- Carries a profile guide rail on the longer section of a welded robot bed.
- Below: the top of a 100 mm box beam with only 4 mm of wall, 2,108 mm long with the flange at each end. Datum: the face where this section meets the next.
- Above: a rail 23 mm wide. Its M6 screws reach 7 mm below its foot. They stand on the rail's centreline, the first 30 mm from the datum, then every 60 mm, 35 in all.
- The rail continues over the next section, so it must lie straight and be located sideways.
- The running carriage clears the rail's foot by 5.5 mm.
- Loads per carriage: 2.2 kN down, 1.2 kN sideways.
- The bed is welded and then stress relieved.
- 400 a year.

A 4 mm beam wall is too thin for the rail's screws and cannot be milled flat, so a 30 x 20 mm S235 bar is welded on top. It is 2,106 mm long, which keeps it 1 mm short of each end of the section.

The bar is machined only after stress relief, when the section has stopped moving. A rebate 4 mm deep leaves 16 mm under the rail and a lip 6 mm wide along one side. The rail is drawn against the lip, which sets its line without a gauge at every screw. At 4 mm high the lip stays 1.5 mm below the carriage. Sideways load presses on it with 1,200/(84×4) = 3.6 MPa under a carriage 84 mm long.

The M6 threads are 9 mm deep and the drill goes to 12 mm, so 4 mm of bar stays closed below. On the open side the seat is 1 mm wider than the rail.

The model, in CadQuery:

```python
"""Near guide seat. The origin lies on the rail's centreline at the height of its foot; the datum face is at y = 120, and the section runs from it towards -y."""

import math
import cadquery as cq


class Screws:
    """A set of screws: thread, length, the thickness that they clamp, their places on the joint face, and the washer under each head."""

    def __init__(self, m, length, grip, points, washer=(0, 0, 0)):
        self.m = m
        self.length = length
        self.grip = grip
        self.points = points
        self.washer = washer


def grid(xs, ys):
    return tuple((x, y) for x in xs for y in ys)


def row(pitch, count, middle=0.0):
    return tuple(middle + pitch * (k - (count - 1) / 2) for k in range(count))


PITCH = {3: 0.5, 4: 0.7, 5: 0.8, 6: 1, 8: 1.25, 10: 1.5, 12: 1.75, 16: 2}
RAIL_LENGTH = 4000
END_PLATE = (580, 206, 12)
BED_LENGTH = RAIL_LENGTH - 2 * END_PLATE[2]
BED_JOINT = 120  # from the rail's middle
NEAR_SPAN = (-BED_LENGTH / 2, BED_JOINT)
SEAT_W, SEAT_BAR, SEAT_T, SEAT_END_GAP = 30, 20, 16, 1  # the rebate leaves a lip that the rail is drawn against
GUIDE_W = 23
GUIDE_SEAT_XS = (-GUIDE_W / 2 - 1, GUIDE_W / 2)  # open edge and lip, from the guide's middle
GUIDE_SCREWS = Screws(6, 20, 13, grid((0,), row(60, 66)))


def bore(body, d, depth, points):
    return body.cut(cq.Workplane("XY").pushPoints(points).circle(d / 2).extrude(-depth))


def thread_depth(screws):
    return math.ceil(screws.length - screws.grip - screws.washer[2] + 1.5 * PITCH[screws.m])


def tap(body, screws, through=0):
    """Tapped holes below the joint face: through a wall, or blind with the drill going three pitches deeper."""
    body = bore(body, screws.m, through or thread_depth(screws), screws.points)
    if not through:
        body = bore(body, screws.m - PITCH[screws.m], thread_depth(screws) + 3 * PITCH[screws.m], screws.points)
    return body


def within(screws, span):
    points = [(x, y) for x, y in screws.points if span[0] < y < span[1]]
    return Screws(screws.m, screws.length, screws.grip, points, screws.washer)


span = NEAR_SPAN
xs = GUIDE_SEAT_XS
screws = GUIDE_SCREWS

(edge, lip), length, middle = xs, span[1] - span[0] - 2 * SEAT_END_GAP, sum(span) / 2
bar = (
    cq.Workplane("XY", origin=(edge + SEAT_W / 2, middle, -SEAT_T))
    .rect(SEAT_W, length)
    .extrude(SEAT_BAR)
)
rebate = (
    cq.Workplane("XY", origin=(lip - SEAT_W / 2, middle, 0))
    .rect(SEAT_W, length)
    .extrude(SEAT_BAR)
)
bar = tap(bar.cut(rebate), within(screws, span))

result = bar
```
